One 63 A, 220 V breaker pole lies in a two-part insulating shell. This is the left half, forming an outside wall of a two-pole breaker.

- Datum: joint plane, rear face, mid-height; (up, forward), mm.
- Room: 9 from the joint, 80.4 high, 49.5 deep; a nose 45.4 high and 67.5 deep, with 9 mm radius round the toggle's axis.
- Base: two claws hold the breaker, which slides over them sideways. They rise 2.8 from the rear plane, start at ±12, end at ±17.6 and leave 1.6 beneath.
- Other half: 2.5 mm rivets at (-20.8, 11) and (31, 8); 2.9 mm screws at (±18.7, 62). Its upper nose wall is slotted for the calibrating key, 1.4 wide, centred 55.6 forward and 4.1 deep from the joint; only the 1.4 farthest from the joint may stay open.
- Carrier: 2 mm pin reaching 8 from the joint at (5, 50.5). It opens 27° downward and must stop there.
- Toggle: 4 mm trunnion at (-9, 63); its 2.4 mm lever stops 42° up and 40° down.
- Terminals: at ±31, conductor opening 10 x 7.9; M5 screws with 8 mm heads must stay captive. Their cages, 14 wide and 10 long, travel between 18.5 and 42.6 forward.
- Eleven arc plates, 15 wide, 12 long, 0.8 thick, pitch 1.8; the first centred at (-9, 9.1).
- Straps: 8 x 2, front face at 30.4. The line strap's leg, 15 x 2, centred 23.3 up and reaching from 7.5 to 24.5 forward, is pressed into both halves.
- Magnet frame: 1 mm sheet, 14.8 wide, from -20.9 to -5.6 up, front at 48.
- Fixed contact: 1.5 mm sheet, 14.4 wide, its middle line through (-12.2, 29.65), (-4.2, 29.65), (-4.2, 36.1), (1.25, 36.1), (1.25, 29.1) and (-1.5, 26.8).
- Arc runner: 8 wide, 1 thick, lies on the rear wall and ends at -15 up.
- Opening spring: 4 mm outside, foot at (14.5, 35.5), axis 5.2 from the joint.
- Toggle spring: 0.4 mm wire; its fixed leg presses forward at (-14.8, 65.4), 7.3 from the joint.
- Tap wire: 0.5 mm², leaves through the rear wall at 9 up.
- Breaks 4.5 kA; gas must leave away from the operator.
- 100,000 a year.

The shell must insulate, stand near an arc and hold many small pieces. Injection-moulded PA6-GF30 V0 does this in one flame-retardant part.

Walls of 1.3 mm leave 15.2 mm inside a 17.8 mm pole. The arc plates are 15 mm wide and enter grooves 0.9 mm wide by 2.4 mm.

Conductor mouths, vents, screwdriver holes and the toggle window all cross the joint. Each half forms its share, so these openings need no slides. The vents lie near the rear, at top and bottom, and send gas away from the front. The screwdriver holes are 7 mm, so the 8 mm screw heads cannot fall out. The ends of the window stop the toggle.

Spigots 3.5 mm long surround the rivets and screws. They locate the other half and add 3.5 mm to the surface path from live parts to that metal. The pivot pin's hole is blind, with 0.8 mm of plastic over its end.

Breaking 4.5 kA is still to be tested.

CAD program (FreeCAD, mm):

```python
"""Pole case."""

import FreeCAD as App
import Part
from FreeCAD import Vector
from math import acos, atan2, copysign, cos, degrees, hypot, radians, sin, tan

DRAFT = 0.75  # of moulded walls


def turned(point, angle, about=(0, 0)):
    """A point of a piece that is turned by angle and has its origin at about."""
    c, s = cos(radians(angle)), sin(radians(angle))
    return about[0] + c * point[0] - s * point[1], about[1] + s * point[0] + c * point[1]


def bearing(a, b):
    return degrees(atan2(b[1] - a[1], b[0] - a[0]))


def span(a, b):
    return hypot(b[0] - a[0], b[1] - a[1])


def mirrored(half):
    """The whole outline from its right half, listed upward."""
    return half + [(-x, *rest) for x, *rest in reversed(half)]


VENT = (10, 2.5)
VENT_V = 6
POLE, POLE_H, POLE_SHOULDER, NOSE_H, NOSE, POLE_SKIN = 17.8, 80, 49.3, 45, 67, 1.3  # modular device sizes
RAIL_W, RAIL_DEEP, RAIL_LIP = 35.4, 5.5, (2.5, 1.4)  # recess of the 35 mm rail; its lips slide under the claws of the base
ROOM = POLE / 2 - POLE_SKIN
RIVETS, RIVET_HOLE, NOSE_SCREWS = [(-20.8, 11), (31, 8)], 2.85, [(-18.7, 62), (18.7, 62)]
NOSE_CLEAR = 3.2
BOSS_R, SPIGOT_R, SPIGOT_L = 3.4, 2.45, 3.5  # spigots locate the cover, and lengthen the creepage to rivets and screws
TERMINAL, PARTITION = 31, 24.5
STRAP_TOP = 30.4
STRAP_T = 2
STRAP_W = 8
STRAP_END = 38
STRAP_MID = STRAP_TOP - STRAP_T / 2
CAGE_W = 14
CAGE_L = 10
CAGE_T = 2
CAGE_FLOOR = 20.5
SCREW_D = 5
SCREW_L = 14
HEAD_D = 8
LEG_U = 23.3
LEG_FOOT = 7.5
LEG_TOP = 24.5
LEG_GRIP = 0.04
BIMETAL_T = 1.2
BIMETAL_LEAN = 3.5
BIMETAL_ROOT = (LEG_U - (STRAP_T + BIMETAL_T) / 2, 13)
SET_SCREW_UP = 42.6
KEY_HOLE = 1.4
RUNNER_END = -15
TAP_U = 9
TAP_HOLE = 1.4
PLATE_T, PLATE_L, PLATE_U, PLATES = 0.8, 12, -9, 11
PLATE_V = [9.1 + 1.8 * n for n in range(PLATES)]
FRAME_T = 1
FRAME_BACK = -20.4
FRAME_FRONT = -6.1
FRAME_TOP = 47.5
TIP, TIP_FACE, TIP_V, FIXED_T = (4, 5, 1), 3, 32.1, 1.5
FIXED_U, FIXED_V, LOOP_U, LOOP_V = TIP_FACE - TIP[2] - FIXED_T / 2, STRAP_TOP - FIXED_T / 2, -4.2, 36.1
FIXED_PATH = [(-12.2, FIXED_V), (LOOP_U, FIXED_V), (LOOP_U, LOOP_V), (FIXED_U, LOOP_V), (FIXED_U, 29.1), (-1.5, 26.8)]
TOGGLE = (-9, 63)
DRUM_R = 6.2
DRUM_W = 10
LEVER_T = 2.4
TRUNNION = 4
OFF, ON, PAST_CENTRE = 36, -42, 14  # toggle angles; at OFF the carrier lands on its stop
RESET = 4
PIVOT = (5, 50.5)
PIVOT_D = 2
CRANK = 4.3
EYE = (1.5, 7.5)
EYE_ON, EYE_R = turned(EYE, 0, PIVOT), hypot(*EYE)
CRANK_ANGLE = bearing(TOGGLE, EYE_ON) - PAST_CENTRE - ON  # on the toggle
LINK = span(turned((CRANK, 0), CRANK_ANGLE + ON, TOGGLE), EYE_ON)
CRANK_OFF = turned((CRANK, 0), CRANK_ANGLE + OFF, TOGGLE)
REACH = span(PIVOT, CRANK_OFF)
OPEN = bearing(PIVOT, CRANK_OFF) - degrees(acos((EYE_R**2 + REACH**2 - LINK**2) / (2 * EYE_R * REACH))) - bearing((0, 0), EYE)
LAYER, SLAB, HUB_R, HUB_END = 2.4, 2, 2.2, 6.4  # carrier and latch lie LAYER to each side of the middle
PLAY = 0.15  # of a pin in a moulded eye
CARRIER_EDGE = -3.8
OPENING_SPRING = (0.5, 4, 10, 15, 12.5)
OPENING_TOP = (14.5, 48)
RETURN_D = 0.4
RETURN_R = 2.4


def outline(points, inset, z):
    """The edges at height z from the corners, moved in by inset; a third number rounds that corner."""
    if sum(a[0] * b[1] - b[0] * a[1] for a, b in zip(points, points[1:] + points[:1])) < 0:
        points = points[::-1]
    corners = []
    for a, b, c in zip(points[-1:] + points[:-1], points, points[1:] + points[:1]):
        before = Vector(b[1] - a[1], a[0] - b[0], 0).normalize()  # outward normals of the two sides
        after = Vector(c[1] - b[1], b[0] - c[0], 0).normalize()
        miter = (before + after) * (1 / (1 + before.dot(after)))
        if len(b) > 2:
            r = copysign(b[2], before.cross(after).z)  # negative in an inside corner
            centre = Vector(b[0], b[1], z) - miter * r
            corners.append([centre + n * (r - inset) for n in (before, (before + after).normalize(), after)])
        else:
            corners.append([Vector(b[0], b[1], z) - miter * inset])
    edges = []
    for corner, following in zip(corners, corners[1:] + corners[:1]):
        if len(corner) == 3:
            edges.append(Part.Arc(*corner).toShape())
        edges.append(Part.makeLine(corner[-1], following[0]))
    return edges


def rect(x0, x1, y0, y1, *r):
    return [(x0, y0, *r), (x1, y0, *r), (x1, y1, *r), (x0, y1, *r)]


def prism(points, start, end, taper=DRAFT):
    """An outline extruded from z = start to end, and drafted toward end."""
    first = outline(points, 0, start)
    last = outline(points, abs(end - start) * tan(radians(taper)), end)
    faces = [Part.Face(Part.Wire(first)), Part.Face(Part.Wire(last))]
    for a, b in zip(first, last):
        a0, a1 = a.Vertexes[0].Point, a.Vertexes[-1].Point
        b0, b1 = b.Vertexes[0].Point, b.Vertexes[-1].Point
        if isinstance(a.Curve, Part.Circle):
            sweep = degrees(a.LastParameter - a.FirstParameter)
            faces.append(Part.makeLine(a0, b0).revolve(a.Curve.Center, a.Curve.Axis, sweep))
        else:
            faces.append(Part.Face(Part.makePolygon([a0, a1, b1, b0, a0])))
    return Part.Solid(Part.Shell(faces))


def post(at, r, start, end, taper=DRAFT):
    """A drafted round with radius r at start."""
    length = abs(end - start)
    return Part.makeCone(r, r - length * tan(radians(taper)), length, Vector(at[0], at[1], start), Vector(0, 0, end - start))


def pole_outside():
    lip = RAIL_W / 2 - RAIL_LIP[0]
    body = prism(mirrored([(RAIL_W / 2, RAIL_DEEP), (RAIL_W / 2, RAIL_LIP[1]), (lip, RAIL_LIP[1]), (lip, 0), (POLE_H / 2, 0, 1), (POLE_H / 2, POLE_SHOULDER, 0.5),
                           (NOSE_H / 2, POLE_SHOULDER), (NOSE_H / 2, NOSE, 1)]), 0, POLE / 2)
    body = body.fuse(post(TOGGLE, DRUM_R + 0.2 + POLE_SKIN, 0, POLE / 2)).removeSplitter()
    for at in RIVETS:
        body = body.cut(Part.makeCylinder(2.1, 0.5, Vector(at[0], at[1], POLE / 2 - 0.5)))
    return body


def pole_half():
    inner, nose, back, low = POLE_H / 2 - POLE_SKIN, NOSE_H / 2 - POLE_SKIN, RAIL_DEEP + POLE_SKIN, CAGE_FLOOR - CAGE_T - 0.2
    roof, corner = POLE_SHOULDER - POLE_SKIN, (NOSE_SCREWS[1][0] - BOSS_R, NOSE_SCREWS[1][1] - BOSS_R)
    chamber = prism(mirrored([(RAIL_W / 2 + POLE_SKIN, back), (RAIL_W / 2 + POLE_SKIN, POLE_SKIN), (inner, POLE_SKIN), (inner, low - POLE_SKIN),
                              (PARTITION, low - POLE_SKIN), (PARTITION, roof), (nose, roof), (nose, corner[1]), (*corner, 3), (corner[0], NOSE - POLE_SKIN)]), 0, ROOM)
    chamber = chamber.fuse(post(TOGGLE, DRUM_R + 0.2, 0, ROOM)).removeSplitter()
    half = pole_outside().cut(chamber)
    for side in -1, 1:
        u, seat = side * TERMINAL, STRAP_TOP + SCREW_L
        for pocket, depth in [(rect(u - CAGE_L / 2 - 0.2, u + CAGE_L / 2 + 0.2, low, seat - POLE_SKIN), CAGE_W / 2 + 0.2),
                              (rect(u - CAGE_L / 2 - 0.2, u + CAGE_L / 2 + 0.2, seat - 0.05, roof), CAGE_W / 2 + 0.2),
                              (rect(side * (PARTITION - 1), side * (STRAP_END + 0.2), STRAP_TOP - STRAP_T - 0.15, STRAP_TOP + 0.1), STRAP_W / 2 + 0.1),
                              (rect(u, side * POLE_H, CAGE_FLOOR, STRAP_TOP - STRAP_T), CAGE_W / 2 - CAGE_T),  # wire mouth
                              (rect(side * (inner - 1), side * POLE_H, VENT_V - VENT[1] / 2, VENT_V + VENT[1] / 2), VENT[0] / 2)]:
            half = half.cut(prism(pocket, 0, depth))
        for d, v in (SCREW_D + 0.3, seat), (HEAD_D - 1, POLE_SHOULDER):
            half = half.cut(Part.makeCylinder(d / 2, 4, Vector(u, v - 2, 0), Vector(0, 1, 0)))
    half = half.cut(prism(rect(PARTITION - 1, TERMINAL, STRAP_TOP - 2 * STRAP_T, STRAP_MID), 0, STRAP_W / 2 + 0.1))  # room for the line strap's bend
    key = turned((2, SET_SCREW_UP), BIMETAL_LEAN, BIMETAL_ROOT)[1]  # the other half's nose is slotted for the calibrating key; this tongue fills the slot up to the key's hole
    half = half.fuse(prism(rect(nose + 0.1, NOSE_H / 2 - 0.1, key - KEY_HOLE / 2 + 0.1, key + KEY_HOLE / 2 - 0.1), 0, (KEY_HOLE - SLAB) / 2 - LAYER))
    half = half.cut(Part.makeCylinder(TAP_HOLE / 2, 4, Vector(TAP_U, back - 2, 0), Vector(0, 1, 0)))  # the halves close round the tap wire
    half = half.cut(prism([turned((x * (LEVER_T / 2 + 0.05), y), a, TOGGLE) for x, y, a in ((-1, 3, OFF + RESET), (1, 3, ON), (1, 15, ON), (-1, 15, OFF + RESET))],
                          0, DRUM_W / 2 + 0.2))  # the toggle stops at the ends of this window

    # low ribs that seat the arc plates, the frame and the fixed contact
    front, behind = FRAME_FRONT + FRAME_T / 2 + 0.1, FRAME_BACK - FRAME_T / 2 - 0.1
    ribs = [Part.makeBox(x1 - x0, y1 - y0, 2.5, Vector(x0, y0, ROOM - 2.5)) for x0, x1, y0, y1 in [
        (PLATE_U - PLATE_L / 2 - POLE_SKIN, PLATE_U + PLATE_L / 2 + POLE_SKIN, back - 0.5, PLATE_V[-2] + 0.3),
        (PLATE_U - PLATE_L / 2 - POLE_SKIN, PLATE_U + PLATE_L / 2 + 0.9, PLATE_V[-2], STRAP_TOP - STRAP_T - 0.05),
        (FIXED_PATH[0][0], FRAME_FRONT, PLATE_V[-1] + 1, STRAP_TOP - FIXED_T - 0.1),
        (front, front + POLE_SKIN, LOOP_V + 1, FRAME_TOP - 3), (LOOP_U + FIXED_T / 2 + 0.05, FIXED_U - FIXED_T / 2 - 0.05, TIP_V - 0.4, TIP_V + 1.4),
        (behind - POLE_SKIN, behind, STRAP_TOP + 0.1, roof + 0.5), (behind - POLE_SKIN, FRAME_FRONT - 2, roof + 0.1, roof + 1.4)]]
    ribs = ribs[0].multiFuse(ribs[1:])
    for v in PLATE_V:
        ribs = ribs.cut(Part.makeBox(PLATE_L + 0.2, PLATE_T + 0.1, 2.5, Vector(PLATE_U - PLATE_L / 2 - 0.1, v - PLATE_T / 2 - 0.05, ROOM - 2.5)))
    half = half.fuse(ribs)

    # the groove that anchors the thermal trip
    groove = None
    for w, h in (STRAP_T + 2 * POLE_SKIN, LEG_TOP - LEG_FOOT + 2 * POLE_SKIN), (STRAP_T - LEG_GRIP, LEG_TOP - LEG_FOOT - LEG_GRIP):
        block = Part.makeBox(w, h, 1.5, Vector(LEG_U - w / 2, (LEG_FOOT + LEG_TOP - h) / 2, ROOM - 1.5))
        groove = groove.cut(block) if groove else block
    half = half.fuse(groove)

    half = half.fuse(prism(rect(RUNNER_END - 1.6, RUNNER_END - 0.1, back - 0.5, back + 2), ROOM, 0))
    for at in RIVETS:
        half = half.fuse(post(at, BOSS_R + 0.1, ROOM, 0))
    half = half.fuse(post(PIVOT, HUB_R, ROOM, HUB_END + 0.1))
    for at in RIVETS + NOSE_SCREWS:
        half = half.fuse(post(at, SPIGOT_R, 0, -SPIGOT_L))
        half = half.cut(post(at, (RIVET_HOLE if at in RIVETS else NOSE_CLEAR) / 2, -SPIGOT_L, POLE / 2, 0.55))

    u, v, r = OPENING_TOP[0], OPENING_TOP[1] - OPENING_SPRING[4], OPENING_SPRING[1] / 2 + 0.1
    half = half.fuse(prism([(u - r - 1.2, v - 1.3), (u + r + 1.2, v - 1.3), (u + r + 1.2, v + 3), (u + r, v + 3), (u + r, v), (u - r, v), (u - r, v + 3),
                            (u - r - 1.2, v + 3)], ROOM, ROOM - 3, 0))
    half = half.fuse(prism([turned(p, OPEN, PIVOT) for p in rect(CARRIER_EDGE - 4.7, CARRIER_EDGE + 0.04, 7.2, 9.2)], ROOM, LAYER + 0.2))  # the open carrier rests here
    ledge = TOGGLE[1] + RETURN_R + RETURN_D / 2
    half = half.fuse(prism(rect(-corner[0] - 0.5, TOGGLE[0] - 4.9, ledge, NOSE - 0.5), ROOM, DRUM_W / 2 + 0.4, 0))  # and the toggle's spring here

    half = half.cut(Part.makeCylinder((TRUNNION + PLAY) / 2, POLE / 2, Vector(*TOGGLE, 0)))
    half = half.cut(Part.makeCylinder(PIVOT_D / 2 + 0.05, 8.1, Vector(*PIVOT, 0)))
    return half.removeSplitter()


result = pole_half().mirror(Vector(0, 0, 0), Vector(0, 0, 1))
Part.show(result)
```
